- Connects a sliding nut to a prosthetic finger and pulls the finger closed.
- Datum: the knuckle axis; z to the fingertip, x to the back of the hand. With the finger at 0°, the nut's pin is at x = -6, z = -12.85 and the finger's pin at x = -7.28, z = 6.11.
- Nut's pin: 2 mm, fixed in the nut. The link turns on it, in a fork 4.2 mm wide whose floor is 2.8 mm from the pin.
- Finger's pin: 3 mm, fixed in the link, between cheeks 4.4 mm apart.
- Load: 375 N pull with a heavy bag on the hand. The 2 mm pin shears at 1.5 kN, and the link must outlast it.
- Environment: dust and sweat, a little grease.
- Needed: 320 a year.

The link must be stronger than a pin that shears at 1.5 kN, in a fork barely wider than 4 mm. I cut it from 4 mm 304 stainless plate by laser. A flat outline needs no tool, and drilling and reaming then give the two eyes their fit.

The eyes are 19 mm apart. The one at the nut is 5.2 mm across, which leaves 0.2 mm to the fork's floor. Its 2.03 mm hole turns freely on the pin. Beside that hole the steel carries 1500 / (2 x 1.59 x 4) = 118 MPa.

The other eye is 5.8 mm across, with a 3.02 mm hole that leaves room for retaining compound round the finger's pin. It sees 1500 / (2 x 1.39 x 4) = 135 MPa, the highest tension in the link, and still below the steel's yield.

The bar between them is 3.8 mm wide and runs into the eyes with 3 mm fillets.

The part in build123d (millimetres):

```python
"""Drive link, flat in XY: the origin is the centre of the nut's eye at mid-thickness, x runs to the finger's eye, z along the pins."""

from build123d import *

BOND = 0.02
DRIVE_LINK, DRIVE_LINK_T = 19, 4
DRIVE_PIN_D = 3
PIN_EYE = 2.03
CUT = Mode.SUBTRACT

with BuildPart() as link:
    with BuildSketch() as flat:
        Rectangle(DRIVE_LINK, 3.8, align=(Align.MIN, Align.CENTER))
        Circle(2.6)
        with Locations((DRIVE_LINK, 0)):
            Circle(2.9)
        fillet([v for v in flat.vertices() if abs(v.Y) > 1], 3)
        Circle(PIN_EYE / 2, mode=CUT)
        with Locations((DRIVE_LINK, 0)):
            Circle((DRIVE_PIN_D + BOND) / 2, mode=CUT)
    extrude(amount=DRIVE_LINK_T / 2, both=True)

result = link.part
```
